- Each of a blower frame's two square posts stands on one of these, on top of a robot's sheet-steel cover.
- Datum: the post's axis; y to the rear.
- Post: 20 mm square aluminium, with an M8 thread in its lower end.
- Cover: flat, with a backing plate below that has M6 threads at x = ±26, y = -48 and y = -8. The flat ends at y = 27.
- Load: the blower and its frame weigh 6.5 kg in all. Take them as centred 106 mm behind the posts and 200 mm above this part, and shaken at 3 g to the front and rear, so each foot is tipped backward with about 23 N m.
- The underside must lie flat on the cover. Outdoors.
- 40 a year.

The blower hangs behind its posts, so the foot has to resist tipping backward. There is little room behind the post, but plenty in front.

The foot is a plate 72 x 76 mm that reaches 18 mm behind the post's axis and 58 mm ahead of it. It tips about its rear edge, and the front screws hold it down with a lever of 48 + 18 = 66 mm. Even if they work alone, each sees only 23 / 0.066 / 2 = 174 N.

The post is held by one M8 countersunk screw from below, as any other head would stand out of the underside. That screw sets the thickness. Its 18.4 mm countersink is 4.7 mm deep, so a 4.76 mm plate would have nothing left under the head. With 7.94 mm there are 3.2.

Laser-cut 6061-T6, drilled, countersunk and anodised, is enough for so plain a shape.

CAD program (CadQuery, mm):

```python
"""Frame foot."""

import cadquery as cq

T79 = 7.94
CLEAR = {6: 6.6, 8: 9}  # clearance holes
SIDES = (-1, 1)
FOOT_W, FOOT_YS, FOOT_SINK, FOOT_SCREWS = 72, (-58, 18), 18.4, [(s * 26, y) for s in SIDES for y in (-48, -8)]  # from the upright

foot = (
    cq.Workplane("XY")
    .center(0, sum(FOOT_YS) / 2)
    .rect(FOOT_W, FOOT_YS[1] - FOOT_YS[0])
    .extrude(T79)
    .edges("|Z")
    .fillet(4)
    .faces(">Z")
    .workplane(origin=(0, 0, 0))
    .pushPoints(FOOT_SCREWS)
    .hole(CLEAR[6])
    .faces("<Z")
    .workplane(origin=(0, 0, 0))
    .cskHole(CLEAR[8], FOOT_SINK, 90)
)

result = foot
```
